- Side wall of a robot's turning frame. It carries a shoulder reducer and forms half of that joint's oil-filled gear case.
- Datum: the reducer's axis and the wall's inner face. "Out" is away from that face.
- Reducer: 310 mm spigot, 360 mm flange seated 38 mm out, sixteen M12 on 335 mm; 11 kN m peak.
- Idler gear's pin: 25 mm, 151 mm behind and 151 mm below the axis, its face 96 mm out.
- Gear housing: joins 100 mm out.
- Turning plate: upright pad against the inner face, 322 to 368 mm below the axis, from 348 mm behind to 52 mm ahead.
- Spring pin: 45 mm, 265 mm above the axis, loaded with 13 kN 118 mm out.
- Arm stop on the inner face: 160 kN, 235 mm below the axis.
- The frame is also lifted by this wall. Two M16 hold the fork pockets' strut to it, 100 mm out and 312 mm behind the axis, one 2 mm below it and one 62 mm above.
- 150 a year.

Reducer seat, oil case, spring lug and lifting lug all meet here, around a hollow. One sand casting in ductile iron makes them together, and 150 a year pays for the pattern. It has 1.2° draft and 3 mm of stock on machined faces.

The floor under the reducer's flange is 38 mm thick. Sixteen M12 at about 60 kN each grip with 16 × 60 × 0.12 × 0.1675 = 19 kN m, above the 11 kN m peak.

The reducer's bore and the idler's seat are both cut from the outer side, so their distance doesn't depend on turning the casting over. Round ribs along the drum back the housing's screws.

The spring lug gives its pin a seat 58 mm long. With the load 87 mm from the seat's middle, edge pressure is about 50 MPa.

Six M20 hold the wall to the turning plate. Two 16 mm dowel holes are reamed through both together, after the two walls' reducer seats have been aligned. Two blind 20 mm dowels take the arm stop's shear.

The model, in CadQuery:

```python
"""Left wall, drawn where it stands in the robot: x = 0 is the frame's middle, y = 0 is axis 1 and z = 0 the foot.

The inner face is x = -162 and the reducer's axis y = 240, z = 800. Out is -x, ahead is +y.
"""

import math
import cadquery as cq

SHOULDER = (240, 800)  # axes 2 and 3: ahead of axis 1, above the foot
DRAFT = 1.2  # sand castings
STOCK = 3  # on machined faces
LEAD_IN = 1
REAM = 0.03  # a hardened dowel is driven into a hole so much under its size, and slides in one so much over
CLAMP_HOLE, CLAMP_HEAD = 9, 15  # castings are screwed to the mill's table through such holes
PITCHES = {10: 1.5, 12: 1.75, 16: 2, 20: 2.5, 24: 3}


def polar(radius, angle, about=(0, 0)):
    return (about[0] + radius * math.cos(math.radians(angle)), about[1] + radius * math.sin(math.radians(angle)))


def at_x(level):
    """A workplane across the wall, with its own x ahead and its own y up."""
    return cq.Workplane("YZ", origin=(level, 0, 0))


def belt(plane, *wheels, inset=0.0):
    """The outline of a belt laid anticlockwise round circles (u, v, r); a negative r is a hollow corner."""
    wheels = [(u, v, r - inset) for u, v, r in wheels]
    runs = []
    for (ua, va, ra), (ub, vb, rb) in zip(wheels, wheels[1:] + wheels[:1]):
        length = math.hypot(ub - ua, vb - va)
        runs.append(math.degrees(math.atan2(vb - va, ub - ua) - math.acos((ra - rb) / length)))
    for k, (u, v, r) in enumerate(wheels):
        before, after = runs[k - 1], runs[k]
        sweep = (after - before) % 360 if r > 0 else -((before - after) % 360)
        start = polar(r, before, (u, v))
        plane = plane.lineTo(*start) if k else plane.moveTo(*start)
        plane = plane.threePointArc(polar(r, before + sweep / 2, (u, v)), polar(r, after, (u, v)))
    return plane.close()


def rounded(plane, *corners):
    """A polygon, anticlockwise, through corners (u, v, radius)."""
    for k, (u, v, radius) in enumerate(corners):
        last, following = corners[k - 1], corners[(k + 1) % len(corners)]
        back = math.degrees(math.atan2(last[1] - v, last[0] - u))
        ahead = math.degrees(math.atan2(following[1] - v, following[0] - u))
        half = (back - ahead) % 360 / 2
        leg = radius / math.tan(math.radians(half))
        start = polar(leg, back, (u, v))
        plane = plane.lineTo(*start) if k else plane.moveTo(*start)
        if radius:
            middle = polar(radius / math.sin(math.radians(half)) - radius, ahead + half, (u, v))
            plane = plane.threePointArc(middle, polar(leg, ahead, (u, v)))
    return plane.close()


def rods(plane, at, diameter, depth):
    """Depths are measured along the workplane's normal, here and below."""
    return plane.pushPoints(at).circle(diameter / 2).extrude(depth)


def turned(plane, at, *profile):
    """An outline in (radius, depth) turned about the normal at each point."""
    tool = cq.Workplane("XZ").polyline([(0, 0), *profile]).close().revolve(360, (0, 0, 0), (0, 1, 0)).val()
    return plane.pushPoints(at).eachpoint(lambda place: tool.moved(place), True)


def seat(plane, at, diameter, depth):
    """A seat is finished to H7 and has a lead-in at its top."""
    r = diameter / 2
    return turned(plane, at, (r + LEAD_IN, 0), (r, -LEAD_IN), (r, depth), (0, depth))


def drilled(plane, at, diameter, depth):
    """A blind hole with the drill's point."""
    r = diameter / 2
    return turned(plane, at, (r, 0), (r, depth), (0, depth + math.copysign(0.3 * diameter, depth)))


def tapped(plane, at, size, depth):
    """Blind threads are drilled two pitches deeper."""
    pitch = PITCHES[size]
    core = round(size - pitch + 0.01, 1) if size - pitch < 13 else round(2 * (size - pitch)) / 2
    end = depth - 2 * pitch
    return turned(plane, at, (size / 2, 0), (size / 2, depth), (core / 2, depth), (core / 2, end), (0, end - 0.3 * core))


GAUGE_PIN = 6
MODULE = 2.5
IDLER = 87
WHEEL = 84
IDLER_R = MODULE * (WHEEL + IDLER) / 2
IDLER_PIN, IDLER_PAD, IDLER_HUB = 25, 38, 3
WALL_X, WALL_SEAT, WALL_RIM = 162, 200, 262
WALL_BOLTS = [(u, 452) for u in (-45, 5, 55, 125, 185, 232)]
WALL_DOWELS, WALL_DOWEL = [(-84, 455), (270, 455)], 16
DRUM_R, CASE_WALL = 215, 28
IDLER_2 = polar(IDLER_R, 225, SHOULDER)
GEARS_2 = 258  # inner face of the shoulder trains
SHOULDER_SPIGOT, SHOULDER_FLANGE = 310, 360
SHOULDER_SCREWS = [polar(335 / 2, 11.25 + 360 * k / 16, SHOULDER) for k in range(16)]
DRUM_SCREWS, DRUM_RIB = [polar(DRUM_R - 14, a, SHOULDER) for a in (-55, -15, 25, 65, 105, 145)], 38  # a round rib runs along the drum at each
CASE_SCREWS = DRUM_SCREWS + [(24, 764), (-95, 700), (-95, 600), (-89, 493), (86, 495), (225, 566)]
SPRING_PIVOT = (SHOULDER[0], SHOULDER[1] + 265)
SPRING_PIN = 45
SPRING_LUG_X = 222
LIFT_X, LIFT_FACE, LIFT_EYE, LIFT_SCREWS = 212, -103, 922, (780, 830, 880)  # the threads in the lifting lug's recess
POCKET_Z, POCKET_H = 755, 150
ARM_SCREWS = [(-72, POCKET_Z + POCKET_H / 2 + v) for v in (-32, 32)]
WALL_CLAMPS = [(-20, 850), (165, 492), (315, 548), (10, 915)]
CASE_DOWELS, CASE_DOWEL = [(-95, 650), polar(DRUM_R - 14, 45, SHOULDER)], 10  # they keep the pinion's distance from the idler
VENT_ANGLE, VENT_X = math.radians(28), 232
ARM_STOP_SCREWS = [(SHOULDER[0] + u, SHOULDER[1] - 293) for u in (-28, 28)]
ARM_STOP_DOWELS, ARM_STOP_DOWEL = [(SHOULDER[0] + u, SHOULDER[1] - 252) for u in (-22, 22)], 20


def case_outline(plane, inset=0):
    return belt(plane, (*SHOULDER, DRUM_R), (-22, 792, -40), (-72, 702, 38), (-72, 510, 38), (60, 522, 50), inset=inset)


# The right-hand piece is drawn, at +x; the left-hand piece is the right-hand one, mirrored.
start, rim = WALL_X - STOCK, WALL_RIM + STOCK

case = case_outline(at_x(start), -2).extrude(rim - start, taper=DRAFT)
ribs = at_x(start).pushPoints(DRUM_SCREWS).circle((DRUM_RIB + 4) / 2).extrude(rim - start, taper=DRAFT)

plate = (
    rounded(at_x(start), (-111, 434, 8), (305, 434, 30), (400, 700, 0), (60, 930, 20), (-60, 940, 0), (-111, 720, 0))
    .extrude(WALL_SEAT - 2 - start, taper=DRAFT)
    .faces(">X").edges().fillet(4)
)

# the lifting lug
lifting_lug = (
    rounded(at_x(start), (-113, 690, 30), (-46, 690, 30), (-46, 970, 30), (-113, 970, 30))
    .extrude(rim - start, taper=DRAFT)
    .faces(">X").edges().fillet(6)
)

spring_lug = (
    belt(at_x(start), (*SPRING_PIVOT, 42), (SHOULDER[0] - 50, 985, 25), (SHOULDER[0] + 50, 985, 25))
    .extrude(SPRING_LUG_X + STOCK - start, taper=DRAFT)
    .faces(">X").edges().fillet(4)
)

skin = case.union(ribs).union(plate).union(lifting_lug).union(spring_lug)

room = (
    case_outline(at_x(rim + 1), CASE_WALL - 1)
    .extrude(WALL_SEAT + STOCK - (rim + 1), taper=DRAFT)
    .union(
        at_x(WALL_SEAT + STOCK + 1).pushPoints([SHOULDER]).circle((SHOULDER_SPIGOT - 2 * STOCK) / 2)
        .extrude(start - 1 - (WALL_SEAT + STOCK + 1), taper=DRAFT)
    )
    .cut(at_x(WALL_SEAT).pushPoints([IDLER_2]).circle(58 / 2).extrude(GEARS_2 - IDLER_HUB - 4 - WALL_SEAT, taper=DRAFT))
    .cut(at_x(GEARS_2 - IDLER_HUB - 6).pushPoints([IDLER_2]).circle(IDLER_PAD / 2).extrude(IDLER_HUB + 6 + STOCK, taper=DRAFT))
)

# in the lifting lug
recess = (
    belt(
        cq.Workplane("XZ", origin=(0, -125, 0)),
        (LIFT_X, LIFT_SCREWS[0], 20), (LIFT_X + 50, 872, -30), (LIFT_X, LIFT_EYE, 28), (LIFT_X - 50, 872, -30),
    )
    .extrude(-(LIFT_FACE + 125))
    .faces(">Y").edges().fillet(4)
)

wall = skin.cut(room).cut(recess)

# Room for the heads of the screws that hold a casting on the mill, under a face that is milled.
wall = (
    wall
    .cut(rods(at_x(WALL_SEAT), WALL_CLAMPS, CLAMP_HOLE, start - WALL_SEAT))
    .cut(drilled(at_x(start), WALL_CLAMPS, CLAMP_HEAD, 8))
)

# Pads milled flat.
wall = (
    wall
    .cut(at_x(WALL_X).moveTo(175, 770).rect(610, 700).extrude(-3 * STOCK))
    .cut(case_outline(at_x(WALL_RIM), -9).extrude(3 * STOCK))
    .cut(at_x(WALL_RIM).moveTo(-80, 837.5).rect(80, 275).extrude(3 * STOCK))
    .cut(at_x(SPRING_LUG_X).moveTo(SHOULDER[0], 1066.5).rect(180, 97).extrude(3 * STOCK))
)

# Round pockets and seats.
wall = (
    wall
    .cut(rods(at_x(WALL_SEAT), [SHOULDER], SHOULDER_FLANGE + 4, STOCK + 1))
    .cut(rods(at_x(WALL_X), [SHOULDER], SHOULDER_SPIGOT + 2, 2))
    .cut(seat(at_x(WALL_SEAT), [SHOULDER], SHOULDER_SPIGOT, WALL_X + 1.5 - WALL_SEAT))
    .cut(rods(at_x(WALL_RIM), [IDLER_2], IDLER_PAD + 2, GEARS_2 - WALL_RIM))
    .cut(seat(at_x(GEARS_2), [IDLER_2], IDLER_PIN, -10))
    .cut(rods(at_x(WALL_X), [SPRING_PIVOT], SPRING_PIN + 1, 2))
    .cut(seat(at_x(SPRING_LUG_X), [SPRING_PIVOT], SPRING_PIN, WALL_X + 1.5 - SPRING_LUG_X))
)

# Screws and dowels.
wall = (
    wall
    .cut(tapped(at_x(GEARS_2 - 10), [IDLER_2], 20, -32))
    .cut(tapped(at_x(WALL_SEAT), SHOULDER_SCREWS, 12, -24))
    .cut(tapped(at_x(WALL_RIM), CASE_SCREWS, 10, -22))
    .cut(tapped(at_x(WALL_RIM), ARM_SCREWS, 16, -28))
    .cut(rods(at_x(WALL_SEAT), WALL_BOLTS, 32, -4))
    .cut(rods(at_x(WALL_SEAT - 4), WALL_BOLTS, 22, WALL_X - (WALL_SEAT - 4)))
    .cut(drilled(at_x(WALL_RIM), CASE_DOWELS, CASE_DOWEL - REAM, -16))
    .cut(rods(at_x(WALL_X), ARM_STOP_SCREWS, 20, WALL_SEAT - 2 - WALL_X))
    .cut(rods(at_x(WALL_X), [(-80, 694)], 36, 3))
)

# z points through the drum's top
vent = cq.Plane(origin=(VENT_X, *SHOULDER), xDir=(1, 0, 0), normal=(0, -math.sin(VENT_ANGLE), math.cos(VENT_ANGLE)))
wall = wall.cut(cq.Workplane(vent).workplane(offset=DRUM_R + 0.5).circle(10 / 2).extrude(-(CASE_WALL + 1)))

# Each axis has two, one on each side of its joint: a gauge's pins enter both when it stands at its zero.
gauge_face = cq.Workplane("XZ", origin=(0, SHOULDER[0] + DRUM_R + 2, 0))
wall = wall.cut(drilled(gauge_face, [(180, SHOULDER[1])], GAUGE_PIN, 8))

lift_face = cq.Workplane("XZ", origin=(0, LIFT_FACE, 0))
wall = (
    wall
    .cut(rods(at_x(WALL_SEAT - 2), WALL_DOWELS, WALL_DOWEL - REAM, WALL_X - (WALL_SEAT - 2)))
    .cut(drilled(at_x(WALL_X), ARM_STOP_DOWELS, ARM_STOP_DOWEL - REAM, 25))
    .cut(tapped(lift_face, [(LIFT_X, LIFT_EYE)], 24, -36))  # for a lifting eye
    .cut(tapped(lift_face, [(LIFT_X, v) for v in LIFT_SCREWS], 16, -22))
)

result = wall.mirror("YZ")
```
